- Right wall of the housing round a hydraulic hammer.
- Datum: the carriage plate's front face and its lower edge; positions are (up, ahead) in mm.
- A top plate closes the housing at 562 up, a front plate at 136 ahead.
- The hammer slides up by as much as 40. Two hose adapters with 27 mm collars leave its side at (407, 61) and (477, 96) in the lowest position.
- The adapters' hexagons start 24 from the hammer's side. A lining and its play take the first 8.
- Screw plugs with threads 11 long close openings at (270, 61), M22x1.5, and at (330, 21), (442, 93) and (497, 53), M14x1.5.
- A lug on the outside, at 174 to 200 up, brings in 95 kN when rods are pulled.
- 40 a year.

Between lining and hexagons there are 16 mm. A 12 mm wall leaves 4 mm of air outside and still holds the plugs' 11 mm threads, so they don't touch the lining.

The wall is a plain rectangle of S355, 562 × 136 mm, which fills the space between carriage plate, front plate and top plate and is welded to all three.

The adapters travel with the hammer, so each needs a slot and not a hole. The slots are 34 mm wide, 3.5 clear on each side of the collar, and their end centres are 40 apart.

The weakest section runs aslant through both slots, whose nearest end centres lie 30 apart upward and 35 apart ahead. By the rule for staggered holes it keeps 136 − 2 × 34 + 30² / (4 × 35) = 74 mm. Even if the wall carried the lug's whole 95 kN, it would see 95,000 / (74 × 12) = 107 MPa. The laser cuts outline and slots; the plug holes are drilled and tapped.

The model, in CadQuery:

```python
"""Housing side right.

x runs up and y ahead; the brief's datum lies at x = -242, y = 409. z runs inward from the wall's outer face.
"""

import cadquery as cq

FACE_T = (397, 409)
CARRIAGE_S = (-242, 505)
HAMMER_FACE = 551
HAMMER_WALL = 6
HAMMER_SIDE_T = 12
HAMMER_TOP = 320
HAMMER_PORTS, PORT_SLOT = [(235, 505), (165, 470)], 34
LARGE_PLUG = (28, 470)
SMALL_PLUGS = [(88, 430), (200, 502), (255, 462)]
FLOAT = 35
BUFFER_GIVE = 5

CELL_T = (FACE_T[1], HAMMER_FACE - HAMMER_WALL)
PORT_TRAVEL = FLOAT + BUFFER_GIVE
PORT_CENTRES = [(s + PORT_TRAVEL / 2, t) for s, t in HAMMER_PORTS]


def make_housing_side_right():
    return (
        cq.Workplane("XY")
        .box(HAMMER_TOP - CARRIAGE_S[0], CELL_T[1] - CELL_T[0], HAMMER_SIDE_T, centered=False)
        .translate((CARRIAGE_S[0], CELL_T[0], 0))
        .faces(">Z")
        .workplane(origin=(0, 0, 0))
        .pushPoints(PORT_CENTRES)
        .slot2D(PORT_TRAVEL + PORT_SLOT, PORT_SLOT)
        .cutThruAll()
        .pushPoints([LARGE_PLUG])
        .hole(22)  # M22 x 1.5
        .pushPoints(SMALL_PLUGS)
        .hole(14)  # M14 x 1.5
    )


result = make_housing_side_right()
```
